A pair of these carries the push from a lever on the thigh part of a prosthetic knee to the rod of its air cylinder. Datum: the knee's rear upper axle, 8 mm in diameter; x rearward, z up. With the knee straight, the lever's pin is at (5, 7.5) and the rod's pin at (-12, -22.5). A straight line between them runs into the axle, so go round behind it. Under the wearer's weight the knee settles past straight, and the lever turns 5° further forward against the pair. Both pins are 4 mm and must be held fast in the pair, as they turn in bushes in the lever and rod. Lever and rod eye are 4 mm thick, and one member lies on each side, inside a window 9 mm wide. The pair pushes with up to 950 N. Sweat may reach it. 800 a year.

A flat plate is enough, since all the forces lie in one plane. I laser-cut it from 2 mm stainless 301 and ream the two eyes to 3.97 mm, a 0.03 mm press on the pins. With 0.1 mm beside the lever, the pair is 8.2 mm across and clears the window by 0.4 mm a side.

The plate is 5.8 mm wide and bows round the axle on a centre line of R8.2, which leaves 1.3 mm to the axle with the knee straight. Under weight the lever's 5° on an arm of 9 mm bring the axle 0.8 mm nearer, and 0.5 mm is left. The eyes have a radius of 4 mm and run into the plate with R2 blends.

The bow costs bending. Its middle stands 7.5 mm off the line of force, so 475 N makes 3.6 N m. On 2 × 5.8² / 6 = 11.2 mm³ that would be 320 MPa in a straight bar. In so tight a bow the inner edge takes 1.3 times as much, 420 MPa, plus 41 MPa of direct compression: about 460 MPa. Soft stainless would yield there; spring-hard 301 does not.

The model, in FreeCAD:

```python
"""Connecting link. The origin is on the axis of the knee's rear upper axle, C; x is rearward, y is up (the brief's z), and z runs through the plate.

C, E and F are given as (x, height) in the whole knee's coordinates, and are then taken from C.
"""

from math import acos, atan2, cos, degrees, radians, sin, sqrt

import FreeCAD as App
import Part
from FreeCAD import Vector

C = Vector(15, 156.5, 0)
E = Vector(20, 164, 0)  # pin in the crest lever
F = Vector(3, 134, 0)  # pin in the rod's eye; it stands behind the rod's axis, so that the connecting links press less sideways
LEAD = 0.3
CON_T = 2
CON_EYE_R = 4
CON_W = 5.8
CON_BOW_R = 8.2
CON_BLEND = 2
PIN_D = 4
PIN_PRESS = 0.03


def polar(r, angle, about=Vector(0, 0, 0)):
    return about + Vector(r * cos(radians(angle)), r * sin(radians(angle)), 0)


def heading(p, q):
    return degrees(atan2(q.y - p.y, q.x - p.x))


E_LEVER = E - C
F_LEVER = F - C


def bore(shape, mouth, d, depth, lead):
    """Cuts a hole from its mouth downward, with a lead-in."""
    hole = Part.makeCylinder(d / 2, depth, mouth - Vector(0, 0, depth))
    lead_in = Part.makeCone(d / 2, d / 2 + lead, lead, mouth - Vector(0, 0, lead))
    return shape.cut(hole).cut(lead_in)


def tangent(p, rp, q, rq, side):
    """The two ends of the common tangent of two circles; side 1 lies left of the way from p to q."""
    angle = heading(p, q) + side * degrees(acos((rp - rq) / p.distanceToPoint(q)))
    return polar(rp, angle, p), polar(rq, angle, q)


def arc(a, middle, b):
    return Part.Arc(a, middle, b).toShape()


def line(a, b):
    return Part.LineSegment(a, b).toShape()


def eye(centre, toward):
    """The edges round an eye and its two blends, and the points where they meet the right and left sides of the band."""
    along = (toward - centre).normalize()
    left = Vector(-along.y, along.x, 0)
    offset = CON_W / 2 + CON_BLEND
    reach = sqrt((CON_EYE_R + CON_BLEND) ** 2 - offset**2)
    blends, on_band, on_eye = [], [], []
    for side in (-1, 1):
        middle = centre + along * reach + left * (side * offset)
        a = middle - left * (side * CON_BLEND)
        b = centre + (middle - centre) * (CON_EYE_R / (CON_EYE_R + CON_BLEND))
        inward = ((a - middle) + (b - middle)).normalize()
        blends.append(arc(a, middle + inward * CON_BLEND, b))
        on_band.append(a)
        on_eye.append(b)
    round_eye = arc(on_eye[0], centre - along * CON_EYE_R, on_eye[1])
    return [blends[0], round_eye, blends[1]], on_band[0], on_band[1]


def con_outline():
    """From the lever's pin round the back of axle C, and straight on to the rod's pin."""
    axle = Vector(0, 0, 0)
    start = tangent(E_LEVER, 0, axle, CON_BOW_R, 1)[1]
    end = tangent(axle, CON_BOW_R, F_LEVER, 0, 1)[0]
    outer_r = CON_BOW_R + CON_W / 2
    inner_r = CON_BOW_R - CON_W / 2
    outer_start, outer_end = polar(outer_r, heading(axle, start)), polar(outer_r, heading(axle, end))
    inner_start, inner_end = polar(inner_r, heading(axle, start)), polar(inner_r, heading(axle, end))
    e_edges, e_inner, e_outer = eye(E_LEVER, start)
    f_edges, f_outer, f_inner = eye(F_LEVER, end)
    edges = e_edges + [
        line(e_outer, outer_start),
        arc(outer_start, Vector(outer_r, 0, 0), outer_end),
        line(outer_end, f_outer),
    ] + f_edges + [
        line(f_inner, inner_end),
        arc(inner_end, Vector(inner_r, 0, 0), inner_start),
        line(inner_start, e_inner),
    ]
    return Part.Face(Part.Wire(edges))


def make_connecting_link():
    link = con_outline().extrude(Vector(0, 0, CON_T))
    for centre in (E_LEVER, F_LEVER):
        link = bore(link, centre + Vector(0, 0, CON_T), PIN_D - PIN_PRESS, CON_T, LEAD)
    return link


result = make_connecting_link()
Part.show(result)
```
